This part keeps a battery down in a combat robot's bay and carries a 5 g stack of circuit boards on top. Heights are from the bay's 1.3 mm floor; other positions are from the tail wall's inner face and the middle of a slot in it. The battery, 19.5 mm front to back, starts 0.25 mm from the wall, and its top is at 9.7 mm when the 1 mm foam under it is squeezed by 0.3 mm. The slot is 9.9 wide, 1.4 high and 2.2 deep, with its upper edge at 10.9 mm. A 2.2 mm hole passes through the floor 23.15 mm ahead of the wall and 4 mm left of the slot's middle. The boards stick on with a 14 x 22 mm tape, centred 9.25 mm ahead of the wall, which may lie no higher than 11.2 mm. Strikes push the boards sideways with 10 N; ribs hold the battery itself. The battery must come out for service. Five are needed each year.

One screw is enough if the other end hooks in. A 9.5 mm wide tongue enters the wall's slot, and a 6.4 mm round leg stands on the floor just ahead of the battery. Its 9.7 mm length sets the clamp's height, so tightening the screw can't crush the cells.

The plate between them is 24 mm wide and 1.2 mm thick. Its top comes to 10.9 mm, under the boards' limit, and it gives the tape a flat face with room all round.

An M2 x 5 screw from below goes into a brass insert, because the joint is opened at every battery change and a thread in plastic would wear. The leg leaves 1.7 mm of wall round the insert's 3 mm hole.

It is printed solid in ABS, upside down: the flat top lies on the printer's bed and the leg grows upward, without supports.

The model, in build123d:

```python
"""Battery clamp. z = 0 lies on the battery, 9.7 mm above the floor. The leg stands on the floor, drawn down by one screw from below.

The tail wall's inner face is at x = 33.5 and the middle of its slot at y = 7; -x points ahead and -y to the left.
"""

from build123d import *

DOWN = (Align.CENTER, Align.CENTER, Align.MAX)
TUB_Z = 8.5
WALL = 4
EDGE = 0.5
BED_EDGE = 0.4
FLOOR = 1.3
TAIL_X = 37.5
FLOOR_Z = TUB_Z + FLOOR
BAY_REAR = TAIL_X - WALL
INSERT_D = 3
INSERT_L = 4
BATTERY, BATTERY_AT = (19.5, 47, 9), (23.5, -5)
BATTERY_PAD = (16, 42, 1)
PAD_R = 1.5
PAD_SQUEEZE = 0.3
BATTERY_PLAY = 0.2
CLAMP_T = 1.2
CLAMP_W = 24
CLAMP_Y = 7
CLAMP_LEG_D = 6.4
CLAMP_LEG_Y = 3
TONGUE_W, TONGUE_L, TONGUE_PLAY = 9.5, 2, 0.2  # the clamp's rear edge hooks into the tail wall
BATTERY_Z = FLOOR_Z + BATTERY_PAD[2] - PAD_SQUEEZE
BATTERY_TOP, BATTERY_FRONT = BATTERY_Z + BATTERY[2], BATTERY_AT[0] - BATTERY[0] / 2
CLAMP_LEG = (BATTERY_FRONT - BATTERY_PLAY - CLAMP_LEG_D / 2, CLAMP_LEG_Y)

leg = BATTERY_TOP - FLOOR_Z
with BuildPart() as clamp:
    with BuildSketch() as plan:
        with Locations((BAY_REAR - TONGUE_PLAY, CLAMP_Y)):
            RectangleRounded(BAY_REAR - TONGUE_PLAY - CLAMP_LEG[0], CLAMP_W, PAD_R, align=(Align.MAX, Align.CENTER))
            Rectangle(TONGUE_L + TONGUE_PLAY, TONGUE_W, align=(Align.MIN, Align.CENTER))
        chamfer(plan.vertices().group_by(Axis.X)[-1], EDGE)
    extrude(amount=CLAMP_T)
    chamfer(clamp.faces().sort_by(Axis.X)[-1].edges().sort_by(Axis.Z)[-1], BED_EDGE)
    with Locations((*CLAMP_LEG, CLAMP_T)):
        Cylinder(CLAMP_LEG_D / 2, leg + CLAMP_T, align=DOWN)
    with Locations(Location((*CLAMP_LEG, -leg), (180, 0, 0))):
        Hole(INSERT_D / 2, INSERT_L + 1)

result = clamp.part
```
